In a turning plug the ground pin stands too near the axis for its contact spring, so a small conductor must carry the spring further out. Both are held in a plastic disc.

- Datum: the ground pin's axis, 8.6 mm from the disc's own axis. Heights are from the disc's wall-side face.
- The pin has a 4.8 mm shoulder at 1.5, then a 2.8 mm tail that is riveted over at 3.0.
- The spring, 0.5 thick with a 2.5 mm eye, is welded on at 3.0, its eye 5.8 mm from the pin and 11.6 from the disc's axis. It must be located there.
- The disc's radius is 14.85 up to a height of 2.0.
- A ground fault may send 300 A through for 0.3 s.
- The pin may be pulled with 67 N.
- 500,000 a year.

Pin and spring meet it at the same height, so a flat strap is enough. It is 1.5 mm brass, stamped in a progressive die without any bend.

The strap is 4.8 wide, 7.2 mm² in section. A fault of 300 A for 0.3 s warms that by about 10 K, so it can stay this narrow. Its rounded end reaches 14.0 from the disc's axis and stays inside the 14.85 radius.

Round the pin it widens to an eye 8.4 across. Outside the pin's shoulder that leaves about 37 mm² bearing on the plastic, so a 67 N pull makes 1.8 MPa. The corners between eye and strap are rounded by 1.5 mm.

At the far end a peg 2.4 across is half-sheared 0.5 mm up. It fits the spring's eye and ends flush with the spring for welding.

The model, in OpenSCAD:

```openscad
// Ground link. Riveted to the ground pin; carries the ground spring.
//
// The origin is on the pin's axis, 0.2 mm above the disc's wall-side face.

$fn = 96;

BLADE_T = 1.5;
FOOT_Z = 2.8;
LINK_T = 1.5;
LINK_W = 4.8;
LINK_L = 5.8;
LINK_EYE = 8.4;
RIVET_D = 2.8;
PEG_D = 2.4;
PEG_H = 0.5;

eps = 0.01;

// Sheared up from the metal under it; it locates the spring's eye for welding.
module peg(x, y) {
    difference() {
        children();
        translate([x, y, FOOT_Z - BLADE_T - eps])
            cylinder(d = PEG_D, h = PEG_H + eps);
    }
    translate([x, y, FOOT_Z - eps])
        cylinder(d = PEG_D, h = PEG_H + eps);
}

module outline() {
    // Fillets the inner corners where the arm meets the eye.
    offset(r = -LINK_T) offset(delta = LINK_T) {
        hull() {
            circle(d = LINK_W);
            translate([LINK_L, 0]) circle(d = LINK_W);
        }
        circle(d = LINK_EYE);
    }
}

module link() {
    translate([0, 0, FOOT_Z - LINK_T])
        linear_extrude(height = LINK_T)
            difference() {
                outline();
                circle(d = RIVET_D);
            }
}

peg(LINK_L, 0) link();
```
